Cover for one end of a patrol robot's base; the other end needs the same cover. The datum is the floor under the robot's middle.
- It hides a base plate of half width 352 and half length 448, at 100 to 106 high, and leaves about 60 above the floor.
- Four forks, bonded inside it, rest it on that plate's edge, and a tab on each vent rim is screwed to the frame.
- The frame rises through the middle, within 322 sideways and 196 lengthways.
- A scanner stands 368 from the middle. Its body, 60 square, reaches 364 high, and its head, 54 across, looks out level at 388. Nothing at the end may rise into its view. The body above starts at 397.
- A window frame, 278 x 168, shows in the end wall, centred 155 high.
- In each flank a vent rim, inner radius 150, outer 200, is centred on the middle at height 385.
- Looking at this end, an M4 screw enters the left flank 12 from the middle, 85 high.

It comes off endways. Room: half width 400, half length 500. 120 a year, indoors, public.

A skin 730 wide at 120 a year suits vacuum forming: one tool, and the same piece serves both ends. I use ABS, 4 mm thick as formed, painted. Two covers are drawn at once, end to end, and cut apart. The tool's mouth is 730 x 922, or 0.67 m2, and the skin drawn from it about 1.7 m2, so the sheet thins to 0.4 of its thickness and must start at 10 mm. The top's corners, deepest in the tool, come out thinner than 4. The tool is hollow, so the sheet shrinks away from it, and 1.2 degrees of draft is enough. Walls stay nearly upright and clear the plate.

The top is 355 high at the end, 33 below the scanner's view. It ramps up to 392 toward the middle, which leaves 5 under the body for the scatter of forming.

Everything open is routed afterwards. The hatch is 644 wide and reaches 196 from the middle. A 70 mm notch runs on to 415, so the shell slides off past the scanner. The end wall gets a 278.8 x 168.8 opening for the frame. Each flank gets its half of a 160 mm radius vent, which the rim overlaps.

The edge stops 0.5 short of the middle, for a 1 mm seam. The screw hole is 5.5, to give the M4 some play.

The model, in CadQuery:

```python
"""Base shell. Front half of the base; the rear half is the same piece."""

import math
import cadquery as cq


def sin(degrees):
    return math.sin(math.radians(degrees))


def cos(degrees):
    return math.cos(math.radians(degrees))


def tan(degrees):
    return math.tan(math.radians(degrees))


SKIRT_Z, LEDGE_Z = 60, 355
CROWN_Z = 392  # 5 under the body above, for the scatter of forming
BASE_X, BASE_Y = 365, 461  # half width and half length at the skirt
BASE_DRAFT, BASE_WALL, BASE_CORNER, BASE_EDGE = 1.2, 4, 52, 11  # formed in a hollow tool, from which it shrinks away
RAMP_START, RAMP_END, RAMP_R = 386, 205, 80  # the ledge rises toward the middle
SEAM = 0.5  # half the gap between the front and rear shells
SEAM_SCREW_Y, SEAM_SCREW_Z, SEAM_HOLE = 12, 85, 5.5  # low on one flank, beside the seam
HATCH_X, HATCH_Y = 322, 196  # the frame rises through the base here
NOTCH_W, NOTCH_Y = 70, 415  # for the 2D lidar
WINDOW_W, WINDOW_H, WINDOW_Z = 235, 125, 155
WINDOW_BEVEL = 20
WINDOW_LAND = 1.5
VENT_Z, VENT_TOP = 385, 425  # centre of the half-round side vent, and its top
VENT_CUT_R = 160
BASE_FLANK = cq.Plane((-BASE_X, 0, SKIRT_Z), (0, -1, 0), (-cos(BASE_DRAFT), 0, sin(BASE_DRAFT)))


def base_form(wall=0, below=0):
    """The whole base as a solid, less its wall, and carried on below the skirt."""
    ramp = math.degrees(math.atan2(CROWN_Z - LEDGE_Z, RAMP_START - RAMP_END))
    back = wall * tan(ramp / 2)
    inset = wall / cos(BASE_DRAFT) - below * tan(BASE_DRAFT)
    half = [
        (BASE_Y + 10, 0),
        (BASE_Y + 10, LEDGE_Z - wall),
        (RAMP_START - back, LEDGE_Z - wall),
        (RAMP_END - back, CROWN_Z - wall),
    ]
    side = (
        cq.Workplane("YZ")
        .workplane(offset=-(BASE_X + 10))
        .polyline(half + [(-y, z) for y, z in reversed(half)])
        .close()
        .extrude(2 * (BASE_X + 10))
        .edges("|X")
        .filter(lambda e: RAMP_END + 1 < abs(e.Center().y) < BASE_Y)
        .fillet(RAMP_R + wall)
        .edges("|X and >Z")
        .fillet(RAMP_R - wall)
    )
    return (
        cq.Workplane("XY", origin=(0, 0, SKIRT_Z - below))
        .rect(2 * (BASE_X - inset), 2 * (BASE_Y - inset))
        .extrude(VENT_TOP, taper=BASE_DRAFT)
        .edges("not #Z")
        .fillet(BASE_CORNER - wall)
        .intersect(side)
        # the rim around the top, without the lines across it
        .faces()
        .filter(lambda f: f.normalAt().z > 0.9)
        .edges("(not |X) or >Y or <Y")
        .fillet(BASE_EDGE - wall)
    )


def rounded_rect(width, height, radius):
    return cq.Sketch().rect(width, height).vertices().fillet(radius)


def hatch_cutter():
    """What is routed out of a base shell's top: half the hatch, and the lidar's notch."""
    top = cq.Workplane("XY", origin=(0, 0, LEDGE_Z - 10))
    hatch = top.placeSketch(rounded_rect(2 * HATCH_X, 2 * HATCH_Y, 20)).extrude(60)
    notch = (
        cq.Workplane("XY", origin=(0, 0, LEDGE_Z - 10))
        .placeSketch(rounded_rect(NOTCH_W, 2 * NOTCH_Y, 3))
        .extrude(60)
    )
    return hatch.union(notch)


def window_cutter():
    edge = 2 * (WINDOW_BEVEL + WINDOW_LAND + 0.4)
    return (
        cq.Workplane("XZ", origin=(0, 15 - BASE_Y, WINDOW_Z))
        .placeSketch(rounded_rect(WINDOW_W + edge, WINDOW_H + edge, 3))
        .extrude(30)
    )


def vent_cutter():
    return (
        cq.Workplane("YZ", origin=(-(BASE_X + 5), 0, VENT_Z))
        .moveTo(-VENT_CUT_R, VENT_CUT_R)
        .lineTo(-VENT_CUT_R, 0)
        .threePointArc((0, -VENT_CUT_R), (VENT_CUT_R, 0))
        .lineTo(VENT_CUT_R, VENT_CUT_R)
        .close()
        .extrude(2 * (BASE_X + 5))
    )


front_half = (
    cq.Workplane("XZ", origin=(0, -SEAM, 0))
    .rect(3 * BASE_X, 3 * BASE_Y)
    .extrude(BASE_Y + 10)
)
seam_screw_hole = (
    cq.Workplane(BASE_FLANK)
    .workplane(offset=-1.5 * BASE_WALL)
    .center(SEAM_SCREW_Y, SEAM_SCREW_Z - SKIRT_Z)
    .circle(SEAM_HOLE / 2)
    .extrude(3 * BASE_WALL)
)

result = (
    base_form()
    .cut(base_form(BASE_WALL, 10))
    .intersect(front_half)
    .cut(hatch_cutter())
    .cut(window_cutter())
    .cut(vent_cutter())
    .cut(seam_screw_hole)
)
```
